A robot's moving cables leave its base through an upright tube behind the shoulder, and 500 of these tubes are needed a year. Measured from the face that it stands on, the tube screws into an M32 x 1.5 thread 16 mm deep and carries a conduit fitting 202.5 mm up, whose male M36 x 1.5 thread is 12 mm long. Thirteen leads pass through, nine of them drawn in with their plugs on; the widest plug is 19.6 mm over its corners. At the end of its swing the robot's arm comes within 21 mm of the tube's axis, up to 46 mm above the face. Higher up, its forearm folds past the tube: it comes within 28 mm of the axis at the end of its range, and within 8 mm if it runs on until its stop's rubber pads are pressed flat. Somebody may lean on the top with 200 N, and the hall is dry.

I turn it from 6061-T6 and paint it. The 26 mm bore passes the 19.6 mm plug, which goes first; whether the smaller plugs all pass beside the leads already drawn in is to be tested. The lower mouth is flared so that it doesn't cut the leads. The bore's upper mouth, in the floor of the cup, has the same 1 mm chamfer, because a sharp corner there would scrape them as they are drawn in.

The foot is 39 mm across, which seats it on the base and still leaves 1.5 mm to the arm. Six flats, 36 mm apart, take a spanner there. Above the foot the tube slims to 35 mm, then flares to 43 mm, because the M36 thread needs a wall round it: 3.5 mm remain. A relief under that thread gives the tool its run-out.

Within its range the forearm passes the 35 mm tube with 10 mm to spare, and the 43 mm cup with 9 mm, since its flank stands back 2.8 mm at that height. If it presses its stop's pads flat, it strikes both: 9.5 mm are missing at the tube and 10.7 mm at the cup, and no tube round a 26 mm bore is slim enough for that. I therefore ask the designer of the forearm's stop to set it 3 degrees earlier before the tube is made, which costs 3 degrees of range and leaves about 6 mm at the cup with the pads flat. 2 degrees would leave about 1 mm there, which the castings' tolerances can use up.

The weakest section is the undercut above the lower thread, 29.6 mm outside and 26 mm inside. Leaning with 200 N gives 200 × 202.5 = 40.5 N m there, and over 1,030 mm³ that is 39 MPa, far below the alloy's yield.

The part in CadQuery (millimetres):

```python
"""Riser. Threaded into the base; the conduit's fitting screws into its cup.

z = 0 is the face that it stands on. WEDGE_TOP is that face's height in the robot, and RISER_TOP and RISER_FLARE are heights in the robot too."""

import cadquery as cq

LEAD_IN = 0.5
WEDGE_TOP = 194
RISER_D = 35
RISER_BORE = 26
RISER_TOP = 396.5
RISER_FOOT, RISER_HEX, RISER_HEX_H = 39, 36, 24  # the foot, with its spanner flats, is kept this small so that the arm can't reach it
RISER_CUP, RISER_FLARE, RISER_MOUTH = 43, (350, 368), 1  # both mouths of the bore are chamfered, so that they don't scrape the leads
RISER_THREAD = 32
RISER_THREAD_L = 14
FITTING_THREAD = 36
FITTING_THREAD_L = 12


def turned(profile):
    """The profile of (radius, height), revolved about an upright axis."""
    return cq.Workplane("XZ").polyline(profile).close().revolve(360, (0, 0, 0), (0, 1, 0))


def riser_outside():
    r, foot, cup, top, thread = RISER_D / 2, RISER_FOOT / 2, RISER_CUP / 2, RISER_TOP - WEDGE_TOP, RISER_THREAD / 2
    flare = [z - WEDGE_TOP for z in RISER_FLARE]
    return [(thread - 1, -RISER_THREAD_L), (thread, 1 - RISER_THREAD_L), (thread, -3), (thread - 1.2, -3), (thread - 1.2, 0), (foot, 0), (foot, RISER_HEX_H - 4),
            (r, RISER_HEX_H + 4), (r, flare[0]), (cup, flare[1]), (cup, top - LEAD_IN), (cup - LEAD_IN, top)]


def riser_inside():
    bore, top, thread = RISER_BORE / 2, RISER_TOP - WEDGE_TOP, FITTING_THREAD / 2
    floor, relief = top - FITTING_THREAD_L - 6, top - FITTING_THREAD_L - 2
    return [(bore + RISER_MOUTH, -RISER_THREAD_L), (bore, RISER_MOUTH - RISER_THREAD_L), (bore, floor - RISER_MOUTH), (bore + RISER_MOUTH, floor), (thread + 0.2, floor), (thread + 0.2, relief), (thread, relief), (thread, top)]


flats = (
    cq.Workplane("XY", origin=(0, 0, RISER_HEX_H / 2 + 2))
    .polarArray(RISER_HEX / 2 + 5, 0, 360, 6)
    .box(10, RISER_CUP, RISER_HEX_H + 6)
)
riser = turned(riser_outside() + riser_inside()[::-1]).cut(flats)

result = riser
```
